At 1,200 a year, we need the posts that hold a racing quadcopter's top plate 25 mm above its deck. An M3 screw enters each end on the axis, by 6 mm from below and by 4.5 to 6 mm from above, and the lower one pulls with 120 N at full thrust; printed brackets slide on from above and grip the outside, for which a round post of up to 6 mm diameter has room. The posts are in plain sight, work outdoors, and should add as little mass as possible.

Brackets that slide on from above need a plain round outside without a collar or hexagon. The post is therefore a 5 mm cylinder, 25 mm long, turned from 7075-T6 bar and anodised.

Each end has an M3 thread 8 mm deep, 2 mm more than the longest screw reaches, so no screw bottoms before it clamps. The tapping drill goes 10 mm deep to give the tap room. Between the two drill points about 3.5 mm stays solid.

Around the thread the wall is 1 mm. That section has π/4 × (5² − 3²) = 12.6 mm², so 120 N gives 9.5 MPa, far below what this alloy bears. The strong alloy is there for the thread and for knocks.

A 0.3 mm chamfer at each end leads the brackets on. Both ends are alike, so the post cannot be fitted upside down.

The model, in FreeCAD:

```python
"""Standoff."""

from math import radians, tan

import FreeCAD as App
import Part
from FreeCAD import Vector

M3 = 3
POST_D, POST_H, POST_THREAD = 5, 25, 8
LEAD_IN = 0.3


def section(points):
    """The half section (r, z) of a round piece."""
    corners = [Vector(x, 0, z) for x, z in points]
    return Part.Face(Part.makePolygon(corners + corners[:1]))


POST_DRILL, POST_DEPTH = 2.5, POST_THREAD + 2

r, c, point = POST_D / 2, LEAD_IN, POST_DRILL / 2 / tan(radians(59))
hole = [(0, POST_DEPTH + point), (POST_DRILL / 2, POST_DEPTH), (POST_DRILL / 2, POST_THREAD), (M3 / 2, POST_THREAD), (M3 / 2, 0), (r - c, 0), (r, c)]
profile = section(hole + [(x, POST_H - z) for x, z in reversed(hole)])
post = profile.revolve(Vector(0, 0, 0), Vector(0, 0, 1), 360)

result = post
Part.show(result)
```
